A robot's sheet-metal deck is screwed down over the rim of its aluminium tub. At each end something must give the deck's screws a hold outside the tub's wall.

Measure in cross-section from the outer top edge of the tub's end wall.

- The wall leans outward by 16.3° toward the top.
- The deck's inner face slopes down and outward at 45° and passes 3.3 mm from that edge, measured square to the slope.
- A sponge seal covers the slope upward from a line 3.8 mm below the point opposite the edge. Keep off it.
- Two M4 screws come in square to the slope, 8.8 mm below the same point and 150 mm apart. They reach 8 mm past the deck's inner face.
- They hold the seal squeezed from 5 to 3.3 mm; there is no other load.
- The tub's inside must stay sealed from the screw holes.
- 400 a year, two to a robot.

Wall and deck leave a wedge-shaped gap, so the part is a solid bar that fills it: one face on the leaning wall, one at 45° under the deck. The bar is sawn from bevelled 6061-T6 strip, welded to the tub and coated with it. At 400 a year a strip with the bevels already on it saves milling two slanted faces on every piece.

The deck face is 11.3 mm wide and stops where the seal begins. The screws enter about 5 mm from its upper edge, which leaves 3 mm of metal beside an M4 thread.

The threads are 10 mm deep for 8 mm of screw. With the drill's point the holes end 12.4 mm down, still inside the bar, so no water path opens through the tub's wall. A length of 180 mm leaves 15 mm beyond each screw.

The model, in OpenSCAD:

```openscad
/* End rail, as it stands at the robot's front. The origin is on the ground under the robot's middle, with x across, y astern and z up;
   the outer top edge of the tub's end wall lies at y = -398, z = 352.5. */

$fn = 96;
eps = 0.01;

PITCH = 0.7;  // ISO metric coarse, M4
SHEET = 2;
TUB_FLOOR = 92;
TUB_TOP = 352.5;
TUB_LOW = 322;  // half lengths at the floor and at the top
TUB_HIGH = 398;
TUB_LEAN = atan2(TUB_HIGH - TUB_LOW, TUB_TOP - TUB_FLOOR);
DECK_LONG = 418;
DECK_EDGE = 340;
DECK_SCREW_IN = 10;
DECK_END_SCREW_X = 75;
END_RAIL_HALF = 90;
DECK_SEAL_IN = 15;

// A thread, and the tap drill's hole that runs on beyond it.
module tap_blind(d, pitch, depth) {
    core = (d - pitch) / 2;
    deep = depth + 2 * pitch;
    rotate_extrude()
        polygon([
            [0, eps], [d / 2, eps], [d / 2, -depth],
            [core, -depth], [core, -deep], [0, -deep - 0.6 * core]
        ]);
}

module deck_nose_screws() {
    for (x = [-DECK_END_SCREW_X, DECK_END_SCREW_X])
        translate([x, DECK_SCREW_IN - DECK_LONG, DECK_EDGE + DECK_SCREW_IN])
            rotate([45, 0, 0])
                children();
}

// The point on the underside of the deck's sloping rim that lies so far out.
function under_slope(half, out) = [out, half + DECK_EDGE - SHEET * sqrt(2) - out];

// How far the tub's end wall stands from the middle at that height.
function wall_at(z) = TUB_LOW + (z - TUB_FLOOR) * tan(TUB_LEAN);

// A bar between the tub's wall and the deck's slope, just below the seal
function rail_section(half, low, high) = [
    [wall_at(low), low],
    under_slope(half, half - 7),
    under_slope(half, half - DECK_SEAL_IN),
    [wall_at(high), high]
];

END_RAIL = rail_section(DECK_LONG, DECK_EDGE - 13, DECK_EDGE + 5);

difference() {
    rotate([90, 0, 90])
        linear_extrude(height = 2 * END_RAIL_HALF, center = true)
            polygon([for (p = END_RAIL) [-p[0], p[1]]]);

    deck_nose_screws()
        translate([0, 0, -SHEET])
            tap_blind(4, PITCH, 10);
}
```
